Two arms join a rover's crossbar to its hinges, at the front as a carrying handle and at the rear as a climbing tail. One design should serve all four places.

Datum: hinge axis and fork middle, outward positive.
- Fork: 8 mm gap, cheeks of 17 mm radius, 8 mm pin.
- A locking cap enters from outside to 0.3 mm. Its 24 teeth are 22.4 mm across the tips and 1.4 mm deep.
- At the front, an end stop fills the fork from 15 to 17.8 mm radius, between 181° and 211°, and the arm swings from -74° to +106°. At the rear the stop is longer and the swing shorter.
- Crossbar: 25.4 mm tube, axis at 62 mm, end at -4 mm, held by an M6 screw with a 12 mm washer.
- Tail: a 19.7 mm spigot on the bar's axis, and an M5 bolt 32 mm from the hinge.
- Load: 12.5 N m about the hinge.
- Outdoors; 100 a year.

To serve left and right alike, the arm is symmetrical about its length, but for a small dimple: turned over, it fits the other side. Sintered PA12 forms the toothed hole and the stepped tongue in one go.

The tongue is 7.6 mm thick, for 0.2 mm of room at each cheek. Its hole repeats the cap's 24 teeth with 0.3 mm of play. Where the end stop runs, the tongue's radius drops from 17 to 14.5 mm over 210°: the 180° of swing plus the stop's own 30°. The two shoulders that remain are the stops.

Outside the fork the arm thickens to 12 mm. The neck between is weakest: 12.5 N m on 7.6 x 23 mm gives about 19 MPa.

At the far end a 30 mm boss takes the tube 15 mm deep, so the bar can't rock on its screw. A 4 mm floor carries the screw's washer. The 20 mm counterbore outside it hides the head at the front and takes the spigot at the rear.

CAD program (CadQuery, mm):

```python
"""Handle arm."""

import math
import cadquery as cq

PLAY = 0.3
CLEAR = {2: 2.4, 2.2: 2.5, 2.9: 3.3, 3: 3.4, 3.5: 3.9, 4: 4.5, 5: 5.5, 6: 6.6}
HINGE_R = 17
FORK = (-4, 4)
ARM_L = 62
ARM_RANGE = (-74, 106)
ARM_HOLE = 32
ARM_BOSS = 30
ARM_FACES = (-19, -4, 8)
STOP_R = 14.5
STOP_ARC = 30
SPLINE_TEETH = 24
SPLINE_R = 11.2
LOCK_TRAVEL = 4.5
HINGE_PIN_D = 8
SPLINE_END = FORK[1] - LOCK_TRAVEL + 0.8
BAR_D = 25.4


def across(y):
    """The sketch plane square to the y axis: (x, z), extruding towards -y."""
    return cq.Workplane("XZ", origin=(0, y, 0))


def polar(r, angle):
    return r * math.cos(math.radians(angle)), r * math.sin(math.radians(angle))


def rod(d, start, end, at=(0, 0)):
    """A round boss or hole along y."""
    return across(end).moveTo(*at).circle(d / 2).extrude(end - start)


def prism(points, start, end):
    return across(end).polyline(points).close().extrude(end - start)


def spline(play=0):
    """The toothed outline that locks a handle arm to its cap."""
    step = 360 / SPLINE_TEETH
    return [polar(r + play, step * (k + part)) for k in range(SPLINE_TEETH) for r, part in ((SPLINE_R, -0.12), (SPLINE_R, 0.12), (SPLINE_R - 1.4, 0.5))]


inner, web, outer = ARM_FACES
free = ARM_RANGE[1] - ARM_RANGE[0] + STOP_ARC

# the tongue, cut back where the end stop runs
low, high = FORK[0] + 0.2, FORK[1] - 0.2
tongue = (
    rod(2 * HINGE_R, low, high)
    .cut(prism([(0, 0)] + [polar(30, 180 + free * k / 4) for k in range(-2, 3)], low, high))
    .union(rod(2 * STOP_R, low, high))
    .union(across(high).center(10, 0).rect(20, 23).extrude(high - low))
)

arm = (
    prism([(0, -12), (ARM_L, -13.5), (ARM_L, 13.5), (0, 12)], web, outer)
    .union(rod(ARM_BOSS, inner, outer, (ARM_L, 0)))
    .faces(">Y")
    .edges()
    .chamfer(1)
    .cut(rod(2 * HINGE_R + 1, web, outer))
    .union(tongue)
    .cut(prism(spline(PLAY), SPLINE_END, FORK[1]))
    .cut(rod(HINGE_PIN_D + PLAY, web, outer))
    .cut(rod(CLEAR[5], web, outer, (ARM_HOLE, 0)))
    .cut(rod(2.5, outer - 0.8, outer, (ARM_HOLE - 7, 5)))  # dimple
    .cut(rod(BAR_D + PLAY, inner, web, (ARM_L, 0)))
    .cut(rod(CLEAR[6], inner, outer, (ARM_L, 0)))
    .cut(rod(20, 0, outer, (ARM_L, 0)))
)

result = arm
```
